This part holds the stator of a 940 W pump motor, sheds about 240 W of heat and carries the terminal box. Heights are from its foot.
- Foot: spigot of 103.94 mm; four M5 screws on a 130 mm circle, at 45° to the box side.
- Stator: 106.09 mm outside, 90 long, lower face at 42. Torque 2.65 N m. A groove 1.5 mm deep runs along its box side.
- Top at 179: end shield with 105.94 mm spigot; four M4 screws on a 124 mm circle, 17° on from the cross axes.
- Box: 83 mm square, on a flat face 61 mm from the axis, centred at 44. M4 screws at (±25, ±33) and (±28, 0); leads pass at (29, -17); earth screw at (-28, -17), 10 mm proud.
- Cooling air comes down from above, inside a cover of 139 mm bore that overlaps the top 14 mm.
- Keep it light; 8,000 a year.

Light weight, heat flow and fins at 8,000 a year point to die-cast A380, with only the fits turned and the holes drilled and tapped.

The barrel is 114 mm outside and 106 mm in the bore, a 4 mm wall. Up to a height of 54 mm a belt makes it 116 mm outside, so the wall is 5 mm round the stator's lower end. Below the stator the bore drops to 104, which leaves a 1 mm shoulder to set the stator's height and fits the foot's spigot.

The frame is shrunk on hot with 0.09 mm of interference. Aluminium outgrows the steel by about 0.001 mm per kelvin, so the grip is gone after about 90 K of warming. An M4 set screw through the wall therefore sits in the stator's groove. It lies under the terminal box, out of the wet.

The fins stand in four banks of seven at 12 mm pitch, parallel within each bank, so one die slide draws each. Their tips grow from 65 mm radius at the foot to 69.25 at the top, where they centre the cover. The box pad is hollowed between its screw bosses to keep walls even, and a post for the earth screw stands up from it.

The part in FreeCAD (millimetres):

```python
"""Frame."""

import math
import FreeCAD as App
import Part
from FreeCAD import Vector

FRAME_Z = 213
SHIELD_Z = 392
CORE_Z = 255
FIT_LEAD = (0.5, 0.5)
MOTOR_D = 141
FOOT_BORE = 104
STATOR_D = 106
LOCK_Z = 282
FRAME_H, BARREL_D, BELT_H, FOOT_T, FOOT_PCD = SHIELD_Z - FRAME_Z, 114, 54, 7, 130
FINS, FIN_PITCH, FIN_T, FIN_R, FIN_FOOT_R = 7, 12, 2.2, 69.25, 65
TAG_Z, TAG_H = 38, 9
EAR_R = 62
EAR_ANGLE = 17
EAR_BOSS_H = 11
PAD_Y = 61
PAD_Z = 257
PAD_W = 80
BOX_W = 83
BOX_H = 36
BOX_CORNER = 7
BOX_SCREWS = [(x, y) for x in (-25, 25) for y in (-33, 33)]
BOARD_SCREWS = [(-28, 0), (28, 0)]
LEADS = (29, -17)
LEAD_WINDOW = (11, 22, 4)
EARTH = (-28, -17)
EARTH_H = 10
PAD = App.Placement(Vector(0, -PAD_Y, PAD_Z), App.Rotation(Vector(1, 0, 0), 90))
M5_HOLE = 5.5
PAD_THREAD = 9
Z_AXIS = Vector(0, 0, 1)


def section(*corners):
    """Half section of a round piece; a corner is (r, z)."""
    points = [Vector(r, 0, z) for r, z in corners]
    return Part.Face(Part.makePolygon(points + points[:1]))


def prism(corners, z, height):
    points = [Vector(x, y, z) for x, y in corners]
    return Part.Face(Part.makePolygon(points + points[:1])).extrude(Vector(0, 0, height))


def round_body(d, z0, z1):
    return Part.makeCylinder(d / 2, z1 - z0, Vector(0, 0, z0))


def polar(shape, count=4, start=0):
    """Copies of a shape, evenly spaced about z."""
    return [shape.rotated(Vector(), Z_AXIS, start + i * 360 / count) for i in range(count)]


def placed(shape, placement):
    return shape.transformed(placement.toMatrix())


def tapped(d, core, length):
    """Blind thread that runs down from z = 0, with its drilled run-out."""
    return [round_body(d, -length, 0), round_body(core, -length - 2, 0)]


def bored(d, mouth, floor, lead=FIT_LEAD):
    """Bore about z, with a lead-in at its mouth."""
    throat = mouth + math.copysign(lead[1], floor - mouth)
    return section((0, mouth), (d / 2 + lead[0], mouth), (d / 2, throat), (d / 2, floor),
                   (0, floor)).revolve(Vector(), Z_AXIS, 360)


def rounded_rectangle(w, h, r, z):
    x, y = w / 2 - r, h / 2 - r
    corners = []
    for cx, cy, start in ((x, y, 0), (-x, y, 90), (-x, -y, 180), (x, -y, 270)):
        angles = [math.radians(start + a) for a in (0, 45, 90)]
        corners.append([Vector(cx + r * math.cos(a), cy + r * math.sin(a), z) for a in angles])
    edges = []
    for corner, following in zip(corners, corners[1:] + corners[:1]):
        edges.append(Part.Arc(*corner).toShape())
        edges.append(Part.LineSegment(corner[2], following[0]).toShape())
    return Part.Wire(edges)


def tapered_block(w, h, r, depth, taper):
    """Rounded block that runs down from z = 0 and narrows by the taper."""
    inset = depth * math.tan(math.radians(taper))
    return Part.makeLoft([rounded_rectangle(w, h, r, 0),
                          rounded_rectangle(w - 2 * inset, h - 2 * inset, r - inset, -depth)], True, True)


def slot(r, half_length, z):
    a, b = Vector(r, half_length, z), Vector(-r, half_length, z)
    c, d = Vector(-r, -half_length, z), Vector(r, -half_length, z)
    return Part.Wire([
        Part.Arc(a, Vector(0, half_length + r, z), b).toShape(),
        Part.LineSegment(b, c).toShape(),
        Part.Arc(c, Vector(0, -half_length - r, z), d).toShape(),
        Part.LineSegment(d, a).toShape(),
    ])


def pad_pocket(depth, taper):
    """Hollow of the terminal pad, between its six screw bosses."""
    foot_r = 4 + depth * math.tan(math.radians(taper))
    boss = Part.makeLoft([slot(4, 4, 0), slot(foot_r, 4, -depth)], True, True)
    bosses = [boss.translated(Vector(x, y + (4 if y > 0 else -4), 0)) for x, y in BOX_SCREWS]
    bosses += [Part.makeCone(foot_r, 4, depth, Vector(x, y, -depth)) for x, y in BOARD_SCREWS]
    return tapered_block(PAD_W - 8, PAD_W - 8, 2, depth, taper).cut(bosses)


def finned_barrel(tips):
    """Outline of the barrel and its fins, with every corner rounded."""
    radius = 0.9
    slope = math.radians(90 - 88.5)
    flanks = []
    for turn in (0, 90, 180, 270):
        rotation = App.Rotation(Z_AXIS, turn)
        for i in range(FINS):
            y = (i - FINS // 2) * FIN_PITCH
            for side in (-1, 1):
                along = Vector(math.cos(slope), -side * math.sin(slope), 0)
                out = Vector(math.sin(slope), side * math.cos(slope), 0)
                reach = out.dot(Vector(tips - 30, y + side * (FIN_T + 1.6) / 2, 0))
                points = []
                for r, bend in ((BARREL_D / 2, radius), (tips, -radius)):
                    k = reach + bend
                    centre = out * k + along * math.sqrt((r + bend) ** 2 - k ** 2)
                    on_circle = centre * (r / (r + bend))
                    on_flank = centre - out * bend
                    middle = on_circle + on_flank - centre * 2
                    middle.normalize()
                    arc = [on_circle, centre + middle * radius, on_flank]
                    points += arc if bend > 0 else arc[::-1]
                if side > 0:
                    points.reverse()
                flanks.append([rotation.multVec(p) for p in points])
    edges = []
    for points, following in zip(flanks, flanks[1:] + flanks[:1]):
        edges.append(Part.Arc(*points[:3]).toShape())
        edges.append(Part.LineSegment(points[2], points[3]).toShape())
        edges.append(Part.Arc(*points[3:]).toShape())
        middle = points[5] + following[0]
        middle.normalize()
        edges.append(Part.Arc(points[5], middle * points[5].Length, following[0]).toShape())
    return Part.Wire(edges)


def frame_body(pad):
    """The frame's outside; each of its four banks of fins is drawn by one slide."""
    last_fin = FINS // 2 * FIN_PITCH
    r = BARREL_D / 2
    body = Part.makeLoft([finned_barrel(FIN_FOOT_R),
                          finned_barrel(FIN_R).translated(Vector(0, 0, FRAME_H))], True, True)
    box_w = BOX_W + 6
    body = body.cut(placed(Part.makeBox(box_w, box_w, BOX_H, Vector(-box_w / 2, -box_w / 2, 0)), pad))

    # feet
    foot = prism([(last_fin + x, last_fin + y) for x, y in ((0, 0), (30, 0.8), (30, 30), (0, 30))], 0, FOOT_T)
    foot = foot.common(round_body(MOTOR_D, 0, FOOT_T))
    feet = polar(foot, 2) + polar(foot.mirror(Vector(), Vector(1, 0, 0)), 2)

    # bosses for the end shield
    ear = Part.makeBox(24, FIN_PITCH, EAR_BOSS_H, Vector(EAR_R - 12, FIN_PITCH, FRAME_H - EAR_BOSS_H))
    ear = ear.common(round_body(2 * FIN_R, FRAME_H - EAR_BOSS_H, FRAME_H))

    # split lug for the rating tag
    wide = 3.5 / 2
    narrow = wide - 18 * math.tan(math.radians(90 - 86))
    mid = FIN_PITCH / 2
    split = prism([(r - 9, mid - narrow), (r + 9, mid - wide), (r + 9, mid + wide), (r - 9, mid + narrow)],
                  TAG_Z, TAG_H)
    tag = Part.makeBox(16, FIN_PITCH, TAG_H, Vector(r - 8, 0, TAG_Z)).cut(split)

    block = placed(tapered_block(PAD_W, PAD_W, BOX_CORNER - 1, 23, -1), pad)
    body = body.fuse(feet + polar(ear) + tag.Solids + [block]).removeSplitter()
    body = body.cut(placed(pad_pocket(20, 2), pad))

    barrel = section((0, 0), (r + 2.5, 0), (r + 2.5, FOOT_T - 1), (r + 1, FOOT_T), (r + 1, BELT_H - 1),
                     (r - 0.3, BELT_H), (r - 0.3, FRAME_H), (0, FRAME_H)).revolve(Vector(), Z_AXIS, 360)
    body = body.fuse(barrel).removeSplitter()
    window = tapered_block(*LEAD_WINDOW, 25, 2).translated(Vector(*LEADS, 0))
    body = body.cut(placed(window, pad))

    # earth post, which stands up into the box
    post = Part.makeCone(5, 4.3, 16 + EARTH_H, Vector(*EARTH, -16))
    body = body.fuse(placed(post, pad)).removeSplitter()

    # shallow pips on the pad's cheeks
    pips = [Part.makeCylinder(5, 1, Vector(side * PAD_W / 2 - 0.5, 10 - PAD_Y, pad.Base.z + z), Vector(1, 0, 0))
            for side in (-1, 1) for z in (-15, 15)]
    return body.cut(pips)


pad = App.Placement(Vector(0, 0, -FRAME_Z), App.Rotation()) * PAD
frame = frame_body(pad)
frame = frame.cut(bored(STATOR_D, FRAME_H, CORE_Z - FRAME_Z))
frame = frame.cut(bored(FOOT_BORE, 0, FRAME_H))

holes = polar(round_body(M5_HOLE, 0, FOOT_T).translated(Vector(FOOT_PCD / 2, 0, 0)), 4, 45)
holes += polar(round_body(4, -EAR_BOSS_H, 0).translated(Vector(EAR_R, 0, FRAME_H)), 4, EAR_ANGLE)
for place in BOX_SCREWS + BOARD_SCREWS + [(*EARTH, EARTH_H)]:
    holes += [placed(h.translated(Vector(*place)), pad) for h in tapped(4, 3.3, PAD_THREAD)]
holes.append(Part.makeCylinder(2, PAD_Y, Vector(0, 0, LOCK_Z - FRAME_Z), Vector(0, -1, 0)))

result = frame.cut(holes)
Part.show(result)
```
